Spare cards for a sign are stored on the face of a stiff cloth-covered leaf, behind the sign itself. This pocket holds three cards, each 240 x 162 x 1 mm, lying on their long side, and the user draws them out upward. Two such pockets sit side by side in a clear width of 785 mm. Measured from the leaf's lower edge, the pocket below ends at 203 mm and the one above starts at 383 mm. The sign's tubes lie only 3 mm in front of the leaf's cloth, so the empty pocket must be thinner than that. It sees rain, dirt and daily handling. We need 2,000 a year.

The cards decide the height. Lying on their side they are 162 mm high, and a pocket of 174 mm covers them with 12 mm over for the bottom seam. It runs from 206 to 380 mm, so 3 mm stays free above and below. In width I simply halve the space: 392 mm takes a 240 mm card with room for a hand beside it.

It is one piece of nylon cloth, 0.5 mm thick, cut flat on the table. All four edges are turned under by 10 mm. The top edge is then a finished mouth that does not fray, and the sides and bottom give the stitches doubled cloth. A hem is 2 mm thick, which keeps 1 mm clear of the tubes. The corners of the allowances are mitred so that the hems do not overlap there.

The part in OpenSCAD (millimetres):

```openscad
// Middle pocket, drawn about its own middle and not from the leaf's lower edge: +y is up, and the hems lie on +z, toward the leaf.

$fn = 96;
eps = 0.01;

LEAF_W = 800;
// coated nylon, every edge turned in
CLOTH_T = 0.5;
FOLD_R = 0.5;
SEAM = 10;
NOTCH = 1;
STIFFENER_T = 5;
PADDING_T = 3;
SLEEVE_PLAY = 0.5;  // of the stiffener, under the foam and inside the loose edges of the seam allowances
POCKET_ZS = [  // the lower two take cards on their sides
    ["Lower pocket", [5, 203]],
    ["Middle pocket", [206, 380]],
    ["Upper pocket", [383, 734]],
];
LEAF_T = STIFFENER_T + SLEEVE_PLAY + PADDING_T + 2 * CLOTH_T;
// outside of a panel's turned-in edge, and of a hem
EDGE_R = LEAF_T / 4;
HEM_R = FOLD_R + CLOTH_T;
HEM_T = 2 * HEM_R;
FACE_W = LEAF_W - 2 * EDGE_R;
POCKETS_W = FACE_W - SEAM - HEM_R;

name = "Middle pocket";

pocket_zs = POCKET_ZS[search([name], POCKET_ZS)[0]][1];
bottom = pocket_zs[0];
top = pocket_zs[1];
width = POCKETS_W / 2 - 2 * HEM_R;
height = top - bottom - 2 * HEM_R;

// Section of a turned edge: the fold, the allowance and a lip into the cloth.
module edge_profile() {
    translate([0, HEM_R])
        difference() {
            circle(r = HEM_R);
            circle(r = FOLD_R);
            translate([-2 * HEM_R, -2 * HEM_R])
                square([2 * HEM_R, 4 * HEM_R]);
        }
    translate([-SEAM, HEM_T - CLOTH_T])
        square([SEAM, CLOTH_T]);
    translate([-eps, 0])
        square([eps, CLOTH_T]);
}

// A seam allowance along x, folded up from +y; mitred as it lies back over the cloth.
module turned_edge(length) {
    intersection() {
        rotate([90, 0, 90])
            linear_extrude(length + 2 * eps, center = true)
                edge_profile();
        translate([0, 0, -eps])
            linear_extrude(HEM_T + 2 * eps)
                polygon([
                    [length / 2, HEM_R + eps],
                    [length / 2, 0],
                    [length / 2 - SEAM, -SEAM],
                    [SEAM - length / 2, -SEAM],
                    [-length / 2, 0],
                    [-length / 2, HEM_R + eps],
                ]);
    }
}

module top_edge() {
    translate([0, height / 2, 0])
        turned_edge(width - 2 * NOTCH);
}

module side_edge() {
    translate([width / 2, 0, 0])
        rotate([0, 0, -90])
            turned_edge(height - 2 * NOTCH);
}

union() {
    translate([-width / 2, -height / 2, 0])
        cube([width, height, CLOTH_T]);
    for (angle = [0, 180])
        rotate([0, 0, angle]) {
            top_edge();
            side_edge();
        }
}
```
